Rain and dust must not follow the cable into a plug rated IP54, whatever round cable between 11.5 and 22 mm the electrician chooses. The piece sits in a 28.6 mm hole through a wall 2.5 mm thick; behind the wall's rear face, a clamping ring of 33.2 mm bore surrounds it, and in front of the wall some 45 mm is free for it and the cores. It is pushed in from the rear through a 37.5 mm bore, needs no fastener, carries none of the clamp's force and works from -25 to 40 °C. We use 100,000 a year.

EPDM stands weather and cold, and a pressed moulding can be stripped over small undercuts. A groove grips the wall. Its floor is 29.3 mm across in the 28.6 mm hole, and it is 2.15 mm wide on the 2.5 mm wall, so it seals by its own squeeze. The flange, 32.6 mm across, fits inside the clamping ring. The barb, 31.6 mm across, snaps through the hole.

One lip can't cover the whole range: from 10.5 to 22 mm it would stretch by 110%. The nose therefore has three steps with lips of 18, 14.5 and 10.5 mm, for cables up to 22, 19 and 15.5 mm. The largest stretch is then 15.5/10.5, or 48%. The installer cuts off the steps that are too small. Each lip is a flat land 1.2 mm long with 1.2 mm of rubber round it.

The model, in CadQuery:

```python
"""Cable seal."""

import cadquery as cq

SEAT_T = 2.5
SEAT_HOLE_R = 14.3
SEAL_T, SEAL_FLANGE_R, SEAL_BARB_R, SEAL_BORE_R, SEAL_SQUEEZE = 2, 16.3, 15.8, 11.6, 0.35
SEAL_LIP_RS, SEAL_LIP_T, SEAL_STEP, SEAL_STEP_Z = (9, 7.25, 5.25), 1.2, 3, 4.8  # for cables to 22, 19 and 15.5; smaller steps are cut off
SEAL_LIPS = [(r, SEAL_STEP_Z + k * SEAL_STEP + along) for k, r in enumerate(SEAL_LIP_RS) for along in (0, SEAL_LIP_T)]

barb, neck = SEAT_T - SEAL_SQUEEZE, SEAT_HOLE_R + SEAL_SQUEEZE
steps = [(r + SEAL_LIP_T, min(z + along, SEAL_LIPS[-1][1])) for r, z in SEAL_LIPS[::2] for along in (0, SEAL_STEP)]

# flange, groove for the seat's wall, barb, and three lips that stretch round the cable
seal = (
    cq.Workplane("XZ")
    .polyline([
        (SEAL_BORE_R + 1, -SEAL_T), (SEAL_FLANGE_R, -SEAL_T), (SEAL_FLANGE_R, 0), (neck, 0), (neck, barb), (SEAL_BARB_R, barb),
        (SEAL_BARB_R, barb + 0.8), (SEAL_BORE_R + 1.5, SEAL_STEP_Z), *steps, *SEAL_LIPS[::-1], (SEAL_BORE_R, barb), (SEAL_BORE_R, 1 - SEAL_T),
    ])
    .close()
    .revolve(360, (0, 0, 0), (0, 1, 0))
    .faces("<Z")
    .edges(cq.selectors.RadiusNthSelector(-1))
    .fillet(0.5)
)

result = seal
```
